A cabinet door is held at its lock and also at top and bottom, where a flat rod enters the frame. The same rod, turned half round, should serve both ends.

Distances count from the lock's axis, along the rod. Locked, the rod's pivot stands at 14 mm, and 14 mm to the side. It has a 7 mm shoulder with 3.4 mm of room for the rod. A quarter turn draws it back 28 mm, swinging it 6 mm sideways on the way. A guide pin on the door, 8 mm in diameter, stands at 690 mm in line with the locked pivot, with 3.3 mm between its shoulder and washer.

The frame's edge, 1.5 mm thick, begins at 705 mm. Its slot, centred on the lock's axis, is 54 mm wide and 6 mm deep. With the door shut, the slot's front edge is level with the guide pin's shoulder. The rod must reach at least 20 mm past that edge, and clear it when unlocked.

The door's foam pushes the rod against the slot's front edge with 250 N. The door may stand up to 2 mm out when the rod enters. Make 600 a year, for a dusty room with splashes.

The force acts at the frame's edge, 15 mm beyond the guide pin, so the rod is stressed most where the guide's slot weakens it. I cut it from 3 mm S355, which fits both gaps, and zinc plate it.

The shank is 16 mm wide, but the last 70 mm widen to 22 mm. Beside the 8.3 mm slot this leaves 13.7 mm of steel, and 250 x 15 / (13.7 x 3² / 6) = 182 MPa. At 16 mm wide throughout it would be 325 MPa, close to the yield point of 355.

The slot lets the pin travel 30 mm for a stroke of 28. The pivot hole is 7.3 mm wide, and the rod turns slightly about the guide pin as the pivot swings aside.

The tip lies 716 mm from the pivot. Locked, it stands 25 mm past the frame's edge; unlocked, it is 3 mm short of it. Its front face is ground to a ramp, 2 mm deep at 15 degrees, which catches a door that stands out and draws it onto its seal. But with the door the full 2 mm out and the rod against the guide pin's shoulder, the tip is only level with the slot's front edge, and can strike it. The ramp must be 2.5 mm deep: that gives 0.5 mm to spare, and leaves the tip 0.5 mm thick.

CAD program (build123d, mm):

```python
"""Lock rod. The origin is its pivot, not the lock's axis; y runs to the tip, and the front face lies on z = 0."""

from math import radians, tan
from build123d import *

FRAME_H = 1590
CHANNEL_H = 90
OPENING_Z = FRAME_H / 2 - CHANNEL_H  # from the lock's axis to the frame's edge
LOCK_T = 3
LOCK_CRANK = 14
LOCK_ROD_W, LOCK_HEAD_W, LOCK_HEAD_L, LOCK_RAMP, LOCK_RAMP_ANGLE = 16, 22, 70, 2, 15
LOCK_GUIDE, LOCK_ROD_L = (OPENING_Z - LOCK_CRANK + past for past in (-15, 25))  # from the pivot; the guide stands close to the frame's edge, where the foam's 250 N bear


def oblong(x0, x1, y0, y1, radius=0):
    with BuildSketch() as shape:
        with Locations(((x0 + x1) / 2, (y0 + y1) / 2)):
            Rectangle(abs(x1 - x0), abs(y1 - y0))
        if radius:
            fillet(shape.vertices(), radius)
    return shape.sketch


with BuildPart() as rod:
    with BuildSketch():
        add(oblong(-LOCK_ROD_W / 2, LOCK_ROD_W / 2, -9, LOCK_GUIDE, 6))
        add(oblong(-LOCK_HEAD_W / 2, LOCK_HEAD_W / 2, LOCK_ROD_L - LOCK_HEAD_L, LOCK_ROD_L, 6))
        Circle(3.65, mode=Mode.SUBTRACT)
        with Locations((0, LOCK_GUIDE + LOCK_CRANK)):
            SlotCenterToCenter(2 * LOCK_CRANK + 2, 8.3, rotation=90, mode=Mode.SUBTRACT)
    extrude(amount=LOCK_T)
    with BuildSketch(Plane.YZ):  # the ramp draws the door onto its seal
        Polygon((LOCK_ROD_L - LOCK_RAMP / tan(radians(LOCK_RAMP_ANGLE)), 0), (LOCK_ROD_L, 0), (LOCK_ROD_L, LOCK_RAMP), align=None)
    extrude(amount=LOCK_ROD_W, both=True, mode=Mode.SUBTRACT)

result = rod.part
```
